A folding propeller's two blade roots lie between a hub and the cover asked for here. The cover holds the upper ends of both pivots.

Requirements, measured from the rotor axis:

- Pivots at 17 mm to each side. An M3 screw, 12 mm long, passes through the cover and a 5.8 mm bush into the hub. At least 4.5 mm of it must stay in the hub's thread.
- A 10 mm disc spring round each bush presses up on the cover with 48 N and must be fully backed.
- Two screws at 6 mm to each side hold the hub to the motor. Their heads are 5.7 mm across, and they must come out with the cover in place.
- Each blade pulls outward with 270 N at 4,800 rpm; the cover takes about half.
- The part spins, so it must be symmetrical about the axis.
- Volume: 160 a year, used outdoors.

Screw length fixes the thickness first: 12 - 5.8 - 4.5 leaves at most 1.7 mm. I take 1.5 mm sheet of 6061-T6, which keeps 4.7 mm of thread in the hub. The piece is flat, so it is laser-cut, tumbled to take the edges off, and anodised.

The outline is a round-ended strip 46 x 13 mm. From a pivot's centre it reaches 6 mm to the end and 6.5 to each side, so the 10 mm springs are backed all round. The pivot holes are 3.2 mm, close on the screws. If a screw bears on its hole, 135 N over 3 x 1.5 mm² is 30 MPa, which the alloy takes easily.

One slot, 18.5 x 6.5 mm, opens the middle over both motor screws, so their heads lift straight out. It leaves a 3.25 mm strip on each side to tie the two pivots together. The shape is the same turned half round, which keeps it in balance.

The model, in FreeCAD:

```python
"""Hub top."""

import FreeCAD as App
import Part
from FreeCAD import Vector

SIDES = (-1, 1)
HEAD_SINK = 6.1  # passes the 5.7 mm head of a motor screw; the slot adds 0.4
PROP_BOLTS = [(s * 6, 0) for s in SIDES]  # the two motor screws, 12 mm apart
HUB_L = 46
HUB_W = 13
PIVOT_X = 17
TOP_T = 1.5


def pillar(d, z0, z1, at=((0, 0),)):
    """Round bosses, or holes, from z0 to z1."""
    return Part.makeCompound(
        [Part.makeCylinder(d / 2, z1 - z0, Vector(x, y, z0)) for x, y in at]
    )


def mirrored(points):
    return [(s * x, y) for x, y in points for s in SIDES]


def slot(centres, width, height):
    """A slot along x, from z = 0, with its end arcs centred at +-centres / 2."""
    x, r = centres / 2, width / 2
    wire = Part.Wire([
        Part.LineSegment(Vector(-x, -r, 0), Vector(x, -r, 0)).toShape(),
        Part.Arc(Vector(x, -r, 0), Vector(x + r, 0, 0), Vector(x, r, 0)).toShape(),
        Part.LineSegment(Vector(x, r, 0), Vector(-x, r, 0)).toShape(),
        Part.Arc(Vector(-x, r, 0), Vector(-x - r, 0, 0), Vector(-x, -r, 0)).toShape(),
    ])
    return Part.Face(wire).extrude(Vector(0, 0, height))


part = slot(HUB_L - HUB_W, HUB_W, TOP_T)
part = part.cut(slot(2 * PROP_BOLTS[1][0], HEAD_SINK + 0.4, TOP_T))
part = part.cut(pillar(3.2, 0, TOP_T, mirrored([(PIVOT_X, 0)])))

result = part
Part.show(result)
```
